- Supports the rear ends of three planet pins in a robot joint, and runs in the output's rear bearing.
- Axial datum: case mounting face, z = 0, rear negative.
- Flange legs end at z −17.2, with M3 threads 6 mm deep at radius 13, 60, 180 and 300°.
- Pins: 5 mm, radius 13.5, at 0, 120 and 240°, ending at z −23.5. Each brings 457 N at peak.
- Planet washers, 10 mm across, run against the front face.
- Bearing 35 × 47 × 7, z −18 to −25, inner ring 38.8 mm outside. A 0.2 mm shim behind it sets preload. Side load 2.0 kN.
- Through the middle passes the rotor's 13 mm hub. Behind turns its disc: z −26.2 within 31 mm diameter, z −27.2 outside that.
- The plate goes on after the pins are fixed. 1,500 a year.

Turned off the bar in 7075, with the pin holes reamed on the mill, this is a stepped plug. Its journal of 35.005 mm is a push fit in the bearing and tightens as the aluminium warms.

A head 39 mm across and 1.2 mm thick catches the shim and the inner ring, so the three M3 screws draw up the preload. It ends at z −26.4, 0.8 mm ahead of the rotor disc. The disc's raised centre needs more room, so the rear is recessed to z −25.5 within 32.6 mm, which leaves 0.7 mm.

The pin holes are 5.02 mm and chamfered, because the plate must slide over three fixed pins at once. Each takes in 6.3 mm of its pin and supports it over 5.5 mm, between the chamfers. Counterbores 3.4 mm deep sink the screw heads, and 4.9 mm of metal stays under them. The 15 mm bore clears the rotor's hub by 1 mm all round.

The model, in OpenSCAD:

```openscad
// Carrier plate.

$fn = 192;

CLEARANCE = [[2, 2.2], [2.5, 2.7], [3, 3.4]];
JOURNAL_GRIP = 0.005;
LEAD_IN = 0.3;
EDGE = 0.2;
CARRIER_BEARING = [35, 47, 7];  // 6807; 3.8 kN static, 18.5 behind the output's front bearing: 70 N m of tilt
SHIM = [35.1, 40, 0.2];  // behind the 6807's inner ring; gauged in steps of 0.02 for 0.02 to 0.04 of preload on both output bearings
MODULE = 0.5;
SUN_TEETH = 18;
PLANET_TEETH = 36;
PIN_R = MODULE * (SUN_TEETH + PLANET_TEETH) / 2;
CARRIER_BEARING_Z = -18;
PIN_D = 5;
PIN_SLIP_D = 5.02;
PIN_ANGLES = [0, 120, 240];
LEG_ANGLES = [60, 180, 300];
LEG_END_Z = -17.2;
CARRIER_M = 3;
CARRIER_SCREW_R = 13;
CARRIER_HEAD_D = 39;
CARRIER_END_Z = -26.4;
CARRIER_BORE = 15;
CARRIER_COUNTERBORE = [6, 3.4];
CARRIER_RECESS_D = 32.6;  // room for the rotor disc's pad
CARRIER_RECESS_Z = -25.5;
eps = 0.01;

CARRIER_JOURNAL = CARRIER_BEARING[0] + JOURNAL_GRIP;  // a push fit, which tightens as the aluminium warms
CARRIER_REAR_Z = CARRIER_BEARING_Z - CARRIER_BEARING[2];
CARRIER_HEAD_Z = CARRIER_REAR_Z - SHIM[2];
CARRIER_OUTSIDE = [
    [CARRIER_JOURNAL, LEG_END_Z, 0.5],
    [CARRIER_JOURNAL, CARRIER_HEAD_Z],
    [CARRIER_HEAD_D, CARRIER_HEAD_Z],
    [CARRIER_HEAD_D, CARRIER_END_Z, EDGE]
];
CARRIER_INSIDE = [
    [CARRIER_RECESS_D, CARRIER_END_Z, EDGE],
    [CARRIER_RECESS_D, CARRIER_RECESS_Z],
    [CARRIER_BORE, CARRIER_RECESS_Z, LEAD_IN],
    [CARRIER_BORE, LEG_END_Z, LEAD_IN]
];

// The point of the half section at a (diameter, z) corner.
function corner(p) = [p[0] / 2, p[1]];

function toward(a, b, size) = a + (b - a) * size / norm(b - a);

// A turned profile's (diameter, z) points; a third number chamfers that corner.
function chamfered(profile) = let (n = len(profile)) [
    for (k = [0 : n - 1])
        let (p = profile[k])
        each len(p) == 2
            ? [corner(p)]
            : [for (other = [profile[(k + n - 1) % n], profile[(k + 1) % n]])
                toward(corner(p), corner(other), p[2])]
];

// A hole down from z = 0 with a 90 degree chamfer or countersink.
module sunk_hole(d, mouth, depth) {
    sink = (mouth - d) / 2;
    translate([0, 0, -depth])
        cylinder(d = d, h = depth + eps);
    translate([0, 0, -sink])
        cylinder(r1 = d / 2, r2 = mouth / 2 + eps, h = sink + eps);
}

// A screw hole up from z = 0 with room for the head.
module counterbored_hole(d, head_d, head_depth, depth) {
    translate([0, 0, -eps]) {
        cylinder(d = d, h = depth + eps);
        cylinder(d = head_d, h = head_depth + eps);
    }
}

difference() {
    rotate_extrude()
        polygon(chamfered(concat(CARRIER_OUTSIDE, CARRIER_INSIDE)));

    for (a = PIN_ANGLES)
        rotate([0, 0, a])
            translate([PIN_R, 0, LEG_END_Z])
                sunk_hole(PIN_SLIP_D, PIN_D + 2 * LEAD_IN, LEG_END_Z - CARRIER_END_Z);

    for (a = LEG_ANGLES)
        rotate([0, 0, a])
            translate([CARRIER_SCREW_R, 0, CARRIER_RECESS_Z])
                counterbored_hole(lookup(CARRIER_M, CLEARANCE), CARRIER_COUNTERBORE[0],
                    CARRIER_COUNTERBORE[1], LEG_END_Z - CARRIER_END_Z);
}
```
